A probe head travels in front of a tower, and its carriage runs inside. This part joins them through a slot. Origin: middle of the carriage's front face, at the part's lower edge; depth counts forward.

- Carriage: M4 threads at (±43, heights 5 and 23), 4 mm dowels at (±43, 14).
- Head arm: 32 mm wide and 44 mm high, its back at depth 15 mm. Two M4 screws come from the front at (±8, 38.5) and reach 4 mm past the arm's back. Two 3 mm dowels at (-10.5, 3.2) and (10.5, 16.8) do the same.
- The slot is 34 mm wide. A fixed bar, 25 mm wide, fills it from behind up to depth 9.5 mm along the whole travel, and must not be touched.
- The head's centre is at depth 73 mm. In a jam it is pushed up with as much as 110 N.
- It shows through the slot of a white instrument, and splashes reach it.
- 600 a year.

The part must pass a bar that fills most of its slot, so it straddles it. In section it is a hat: two flanges 5 mm thick on the carriage, and a nose 32 mm wide that reaches forward 15 mm. It is sawn from aluminium flat bar, milled, and painted white.

A channel 26.5 mm wide and 10.5 mm deep clears the bar by 0.75 mm at each side and 1 mm in front. This leaves legs of 2.75 mm and a front web of 4.5 mm.

The legs are thin but 44 mm high. A jam gives 110 x 73 = 8,030 N mm, which is 4.5 MPa over both. The web works harder: the arm levers on its top edge, 5.5 mm above the screws, and pulls each with about 580 N. That bends the web with roughly 80 MPa, well below yield.

The web holds six turns of M4 thread. Dowel holes fix the head's position.

The model, in build123d:

```python
"""Carriage bridge. It lies on its back: y is height from its lower edge, z is depth forward. Its nose reaches through the slot to the head's arm."""

from build123d import *

SLOT_BAR = (25, 12)
WEB_Y = 293
END_PLATE = (104, 45, 10)
CARRIAGE_FRONT = 244
BRIDGE, BRIDGE_Z, BRIDGE_PLAY = (100, 44, 5), 231, (0.75, 1)  # its nose straddles the slot's bar, with this play at each side and in front
BRIDGE_SCREWS = [(x, z) for x in (-43, 43) for z in (236, 254)]
BRIDGE_DOWEL, BRIDGE_DOWELS = (4, 10), [(x, 245) for x in (-43, 43)]
BAFFLE = (64, 234, 1.5)
ARM = (32, 8, 44)
ARM_FRONT = 221
ARM_SCREWS = [(x, 269.5) for x in (-8, 8)]
ARM_DOWEL, ARM_DOWELS = (3, 16), [(-10.5, 234.2), (10.5, 247.8)]  # pressed through the arm, they square the head to the bridge
ADD = Mode.ADD
CUT = Mode.SUBTRACT
UP = (0, 0, 1)
FRONT = (0, -1, 0)
REAR = (0, 1, 0)
RIGHT = (1, 0, 0)


def across(axis, level, u=0, v=0):
    """The plane square to an axis at a level; u and v are the other two coordinates, in their order."""
    if axis == "X":
        return Plane((level, u, v), x_dir=REAR, z_dir=RIGHT)
    return Plane((u, level, v), x_dir=RIGHT, z_dir=FRONT) if axis == "Y" else Plane((u, v, level))


def unit(axis):
    return Vector({"X": RIGHT, "Y": REAR, "Z": UP}[axis])


def slab(x, y, z, mode=ADD):
    with Locations((min(x), min(y), min(z))):
        Box(abs(x[1] - x[0]), abs(y[1] - y[0]), abs(z[1] - z[0]), align=Align.MIN, mode=mode)


def rod(d, start, end, at=((0, 0),), axis="Z", mode=ADD):
    """Round bosses or holes from one level to another; a pair of diameters tapers them."""
    foot = (Align.CENTER, Align.CENTER, Align.MIN)
    with Locations(*[Location(Plane(across(axis, start, *p).origin, z_dir=unit(axis) * (end - start))) for p in at]):
        if isinstance(d, tuple):
            Cone(d[0] / 2, d[1] / 2, abs(end - start), align=foot, mode=mode)
        else:
            Cylinder(d / 2, abs(end - start), align=foot, mode=mode)


PLATE_FRONT = WEB_Y - END_PLATE[1]
BAR_BACK = PLATE_FRONT - BAFFLE[2]
BRIDGE_NOSE = CARRIAGE_FRONT - ARM_FRONT - ARM[1]
BRIDGE_CHANNEL = (SLOT_BAR[0] + 2 * BRIDGE_PLAY[0], CARRIAGE_FRONT - BAR_BACK + SLOT_BAR[1] + BRIDGE_PLAY[1])

(w, h, t), (channel, depth) = BRIDGE, BRIDGE_CHANNEL
with BuildPart() as bridge:
    slab((-w / 2, w / 2), (0, h), (0, t))
    slab((-ARM[0] / 2, ARM[0] / 2), (0, h), (t, BRIDGE_NOSE))
    slab((-channel / 2, channel / 2), (0, h), (0, depth), CUT)
    for size, points in ((4.5, BRIDGE_SCREWS), (4, ARM_SCREWS), (BRIDGE_DOWEL[0] + 0.02, BRIDGE_DOWELS), (ARM_DOWEL[0] + 0.02, ARM_DOWELS)):
        rod(size, 0, BRIDGE_NOSE, [(x, z - BRIDGE_Z) for x, z in points], mode=CUT)

result = bridge.part
```
